A tubular arm carries each rear rotor of a spraying drone. This part holds the arm's inner end on the outer face of a side beam, and must let the arm be taken off again.

1. Datum: where the arm's axis meets the beam's face. The axis leaves at 40° to the beam's length and rises 3°.
2. The arm is a 40 mm tube that starts 30 mm from the datum. A 4 mm cross bolt passes through it at 42 mm and sets its rotation.
3. The beam has four 5.5 mm holes, 64 mm along it and 56 mm high, centred on the datum and turned 3.9° so that the rear end is higher. Screws come from inside.
4. Leads and an 8 mm hose pass from tube to beam through a slot 36 mm high.
5. Peak load: 141 N upward, 629 mm out along the arm.
6. 3,000 left and 3,000 right a year; outdoors.

One shape can serve both hands. The hole pattern's 3.9° turn already gives the arm its rise, so the body can be alike above and below the arm's axis and simply be turned over for the other side.

At 6,000 a year it is die-cast in A380. Foot, socket and holes are machined, because they set the rotor's position.

The socket is bored 40.1 mm and grips 60 mm of tube. A slit runs 38 mm in from the mouth, and two M4 pinch screws close it. Bosses carry the cross bolt in a 4.1 mm hole. Behind the tube's stop, a passage of about 34 mm lets the lines through.

The foot is 88 × 70 × 7 mm and tapped M5. The load's part square to the beam is 141 × 0.405 = 57 N·m. Tilting on the foot's upper edge, it pulls each lower screw with 57 / 0.063 / 2 = 450 N, which M5 carries easily. The part along the beam is larger, 141 × 0.482 = 68 N·m, and twists the foot on the beam's face. The screws sit 42.5 mm from the datum, so each takes 68 / 0.0425 / 4 = 400 N across, and some 30 N more from the lift itself. At a friction of 0.15, 3 kN of tension in each screw keeps the foot from slipping, and M5 bears that too.

The model, in build123d:

```python
"""Rear arm seat. Origin at the datum, x out along the arm, y toward the beam; z points up on the left side and down on the right."""

import math
from build123d import *

ARM_BORE = 40.1  # sockets for the stock tube
ARM_GRIP = 60
ARM_SWEEP = {1: 50, -1: 40}  # front and rear arms, off the long axis
ARM_START = {1: 22, -1: 30}  # from the beam to the tube's inner end
ARM_BOLT_AT = 12
ARM_BOLT_HOLE = 4.1  # in seat and tube: the bolt clocks the rotor's axis within 0.4 degrees
ARM_WAY = 34  # passage for wires and hose
CLEAR = {2.5: 2.9, 3: 3.4, 4: 4.5, 5: 5.5}  # clearance holes
SEAT_R, SEAT_FLANGE, SEAT_SCREWS = 23.5, (88, 70, 7), (64, 56)
SEAT_LUG_Y, SEAT_LUG_H, SEAT_LUG_SCREWS, SEAT_BOSS = -29, 8, (8, 21), 24.5
LOW = (Align.CENTER, Align.CENTER, Align.MIN)
UP = (0, 0, 1)
RIGHT = (1, 0, 0)


def tan(degrees):
    return math.tan(math.radians(degrees))


def oblong(width, height, radius, x=0, y=0):
    return [(x + a * width / 2, y + b * height / 2, radius) for a, b in ((-1, -1), (1, -1), (1, 1), (-1, 1))]


def outline(corners, inset=0):
    """A face through anticlockwise corners (x, y) or (x, y, radius), drawn in by inset."""
    points, spans = [Vector(c[0], c[1]) for c in corners], []
    for k, corner in enumerate(corners):
        before, after = (points[k] - points[k - 1]).normalized(), (points[(k + 1) % len(points)] - points[k]).normalized()
        turn = math.atan2(before.cross(after).Z, before.dot(after))
        inward = Vector(-before.Y - after.Y, before.X + after.X).normalized()
        point = points[k] + inward * (inset / math.cos(turn / 2))
        if len(corner) < 3:
            spans.append([point])
            continue
        radius = max(corner[2] - math.copysign(1, turn) * inset, 0.2)
        reach, rise = radius * math.tan(abs(turn) / 2), math.copysign(radius, turn) * (1 / math.cos(turn / 2) - 1)
        spans.append([point - before * reach, point + inward * rise, point + after * reach])
    edges = []
    for span, following in zip(spans, spans[1:] + spans[:1]):
        edges += [Edge.make_three_point_arc(*span)] if len(span) > 1 else []
        edges.append(Edge.make_line(span[-1], following[0]))
    return Face(Wire(edges))


def stacked(*levels, on=Plane.XY):
    """A solid with straight flanks through levels (height, corners, inset)."""
    return on * Solid.make_loft([Pos(0, 0, z) * outline(corners, inset).outer_wire() for z, corners, inset in levels], ruled=True)


def drafted(corners, start, end, draft, inset=0, edge=0, on=Plane.XY):
    """An outline raised from start to end, narrowing by draft; edge rounds its far end."""
    solid = stacked((start, corners, inset), (end, corners, inset + abs(end - start) * tan(draft)))
    if edge:
        solid = solid.fillet(edge, solid.edges().group_by(Axis.Z)[-1 if end > start else 0])
    return on * solid


def turned(profile, on=Plane.XY):
    """A solid of revolution through (radius, height) or (radius, height, fillet)."""
    return on * Solid.revolve(Plane.XZ * outline(profile), 360, Axis.Z)


def peg(diameter, start, end, draft=1, on=Plane.XY, edge=0):
    """A boss or a core pin that narrows from start to end; edge rounds its far end."""
    tip = (diameter / 2 - abs(end - start) * tan(draft), end)
    return turned([(0, start), (diameter / 2, start), (*tip, edge) if edge else tip, (0, end)], on)


def seat_foot(end):
    """The face that a seat turns to the beam, in the seat's frame."""
    along = Vector(RIGHT).rotate(Axis.Z, ARM_SWEEP[end])
    return Plane((0, 0, 0), x_dir=along, z_dir=along.cross(Vector(UP)))


def seat_core(end, stock=0):
    """The socket's bore, the wire passage and the clamp's slit."""
    start, mouth = ARM_START[end], ARM_START[end] + ARM_GRIP
    bore = ARM_BORE / 2 - stock
    with BuildPart() as core:
        floor = bore - (ARM_GRIP * tan(0.8) if stock else 0)
        add(turned([(0, -30), (ARM_WAY / 2 - 0.5, -30), (ARM_WAY / 2 + 0.8, start + stock), (floor, start + stock), (bore, mouth + 1), (0, mouth + 1)], Plane.YZ))
        with BuildSketch(Plane.XZ):
            add(outline([(mouth - 38, -1.3, 1.2), (mouth + 1, -2.2), (mouth + 1, 2.2), (mouth - 38, 1.3, 1.2)]))
        extrude(amount=45)
    return core.part


def seat_casting(end, stock=0):
    """A socket with pinch lugs on a slanted foot; stock stands on the faces that are machined."""
    mouth, foot = ARM_START[end] + ARM_GRIP, seat_foot(end)
    length, height, thick = SEAT_FLANGE
    flange = Plane((0, 0, 0), x_dir=foot.x_dir, z_dir=UP)
    with BuildPart() as seat:
        add(turned([(0, -32), (SEAT_R, -32), (SEAT_R, mouth, 1), (0, mouth)], Plane.YZ))
        for half in (1, -1):
            add(drafted(oblong(length, 2 * thick, 3), 0, half * height / 2, 1.2, edge=2, on=flange))
            add(drafted(oblong(28, 18, 4, mouth - 14.5, SEAT_LUG_Y + 2), 0, half * SEAT_LUG_H, 2))
            with Locations((ARM_START[end] + ARM_BOLT_AT, 0)):
                add(peg(12, half * 16, half * SEAT_BOSS, 5))
        with BuildSketch(Plane((0, 0, 0), x_dir=foot.z_dir, z_dir=foot.x_dir)):
            Polygon((-60, -50), (0, -50), (-2.2 * stock, 0), (0, 50), (-60, 50), align=None)
        extrude(amount=90, both=True, mode=Mode.SUBTRACT)
        add(seat_core(end, stock), mode=Mode.SUBTRACT)
    return seat.part


end = -1

mouth = ARM_START[end] + ARM_GRIP
with BuildPart() as seat:
    add(seat_casting(end))
    add(peg(ARM_BORE + 1.2, mouth, mouth - 1, 45, Plane.YZ), mode=Mode.SUBTRACT)  # lead-in
    with Locations((ARM_START[end] + ARM_BOLT_AT, 0)):
        Hole(ARM_BOLT_HOLE / 2)
    with Locations(*[(mouth - back, SEAT_LUG_Y) for back in SEAT_LUG_SCREWS]):
        Hole(2, SEAT_LUG_H + 1)
        Cylinder(CLEAR[4] / 2, SEAT_LUG_H + 1, align=LOW, mode=Mode.SUBTRACT)
    with Locations(seat_foot(end)), GridLocations(*SEAT_SCREWS, 2, 2):
        Hole(2.5, SEAT_FLANGE[2] + 1)

result = seat.part
```
